Behind a stair-climbing robot a swinging bar carries two rollers that stop it from tipping backwards. Design the axle that joins them to the bar. All stations are from the bar's middle plane.

The bar is 12.7 mm thick with a 16 mm bore, and the axle must stay fixed in it. The nylon rollers are 44 mm in diameter and 20 mm wide, with a 12 mm bore, and their inner faces run 35 mm to each side. Each must turn freely and come off for replacement; an M8 x 12 button-head screw is available for each end. One roller may take 400 N at its middle. Expect mud, water and no lubrication. One per robot, 80 a year.

The worst section is beside the bar. There 400 N act 38.7 mm away, which is 15.5 N m; on a 15.4 mm diameter that gives 43 MPa. Aluminium 6061-T6 carries this more than five times over and, once anodised, does not rust, so steel would only add weight.

The axle is one turned bar, 111 mm long. Its middle is 16.03 mm over the bar's thickness, for a press fit. Beside it the diameter drops to 15.4 mm, so that the axle passes freely through the bore until its middle enters.

At 35 mm a shoulder steps down to 11.8 mm journals, which locate the rollers and give them 0.2 mm of play. The journals are 20.5 mm long, so a tightened screw seats on the axle's end and leaves the roller 0.5 mm free. The screw's head is wider than the roller's bore and keeps the roller on. Both ends are tapped M8, 15 mm deep.

The part in CadQuery (millimetres):

```python
"""Roller axle."""

import cadquery as cq

LEAD_IN = 0.5  # chamfer on seats and shaft ends
PRESS = 0.03  # what a press fit adds to the shaft's diameter
COARSE = {2: 0.4, 2.5: 0.45, 3: 0.5, 4: 0.7, 5: 0.8, 6: 1, 8: 1.25, 10: 1.5, 12: 1.75}  # ISO 261 pitches
CORE = {2: 1.6, 2.5: 2.05, 3: 2.5, 4: 3.3, 5: 4.2, 6: 5, 8: 6.8, 10: 8.5, 12: 10.2}  # tap drills
FLIP_T = 12.7
ROLLER_W = 20
ROLLER_Y = 35
ROLLER_AXLE = 16
ROLLER_JOURNAL = 12


def tap(body, face, m, depth):
    """Blind threads; the tap drill goes two pitches deeper."""
    return body.faces(face).workplane().cboreHole(CORE[m], m, depth, depth + 2 * COARSE[m])


end, grip = ROLLER_Y + ROLLER_W + 0.5, FLIP_T / 2
journal = ROLLER_JOURNAL - 0.2
half = [
    (ROLLER_AXLE + PRESS, grip),
    (ROLLER_AXLE - 0.6, grip + 1),
    (ROLLER_AXLE - 0.6, ROLLER_Y),
    (journal, ROLLER_Y),
    (journal, end - LEAD_IN),
    (journal - 2 * LEAD_IN, end),
    (0, end),
]  # (diameter, z)
section = [(d / 2, -z) for d, z in half[::-1]] + [(d / 2, z) for d, z in half]

axle = cq.Workplane("XZ").polyline(section).close().revolve(360, (0, 0, 0), (0, 1, 0))
axle = tap(axle, ">Z", 8, 15)
axle = tap(axle, "<Z", 8, 15)

result = axle
```
